Please design the arm that joins the steering hub to the operator's handle. The operator walks behind and turns the rear wheels by hand, 90° each way.

Datum: the upright steering axis, and the ground.
- Lower end: an upright hub face, 50 mm wide and 64 high, 30 mm behind the axis and centred 757 mm up.
- Upper end: an upright plate, 100 mm wide. The arm meets its front face squarely, 402 mm behind the axis and 1,096 mm up.
- A fixed bracket over the hub reaches 65 mm behind the axis, with its underside at 845 mm. The arm must swing round it.

Worst load: 400 N sideways at the grips, 200 mm behind the upper end. The machine stands outdoors. Yearly need: 60.

Both ends meet upright faces, 372 mm apart lengthwise and 339 mm in height. One tube with two opposite 68° bends leaves the hub level, climbs and arrives level, with no joint in between.

It is a 40 × 40 × 3 mm square tube in S235, bent over a mandrel so that the walls do not fold in. The centreline radii are 200 mm below and 120 mm above, with 150 mm of straight between. The tube's upper side is already 187 mm behind the axis when it reaches the height of the bracket's underside, well clear of its 65 mm.

At the hub, 400 N × 572 mm = 229 N·m bends the tube to about 49 MPa, and 400 N × 339 mm twists it to about 17 MPa. Mild steel is ample. On the 50 mm hub face the tube leaves 5 mm each side for the weld.

The part in FreeCAD (millimetres):

```python
"""Tiller.

Drawn from the middle of its lower end, 30 behind the steering axis and 757 above the ground; x runs rearward and z up.
"""

import math

import FreeCAD as App
import Part
from FreeCAD import Vector

TILLER, TILLER_WALL, TILLER_RISE, TILLER_BENDS, TILLER_RUNS = 40, 3, 68, (200, 120), (16, 150, 3)


def rounded_square(size, radius):
    """Face of a square with rounded corners, centred in the YZ plane."""
    half = size / 2
    flat = half - radius
    middle = flat + radius * math.cos(math.radians(45))
    edges = []
    for i in range(4):
        turn = App.Rotation(Vector(1, 0, 0), 90 * i)
        a, b, c, d = [
            turn.multVec(Vector(0, y, z))
            for y, z in ((half, -flat), (half, flat), (middle, middle), (flat, half))
        ]
        edges += [Part.LineSegment(a, b).toShape(), Part.Arc(b, c, d).toShape()]
    return Part.Face(Part.Wire(edges))


outer = rounded_square(TILLER, 2 * TILLER_WALL)
inner = rounded_square(TILLER - 2 * TILLER_WALL, TILLER_WALL)
section = outer.cut(inner).Faces[0]

point = Vector(0, 0, 0)
direction = Vector(1, 0, 0)
run = direction * TILLER_RUNS[0]
pieces = [section.extrude(run)]
section = section.translated(run)
point = point + run

for radius, angle, length in zip(TILLER_BENDS, (TILLER_RISE, -TILLER_RISE), TILLER_RUNS[1:]):
    side = 1 if angle > 0 else -1
    center = point + Vector(-direction.z, 0, direction.x) * (side * radius)
    axis = Vector(0, -side, 0)
    pieces.append(section.revolve(center, axis, abs(angle)))
    section = section.rotated(center, axis, abs(angle))
    turn = App.Rotation(axis, abs(angle))
    point = center + turn.multVec(point - center)
    direction = turn.multVec(direction)

    run = direction * length
    pieces.append(section.extrude(run))
    section = section.translated(run)
    point = point + run

result = pieces[0].multiFuse(pieces[1:]).removeSplitter()
Part.show(result)
```
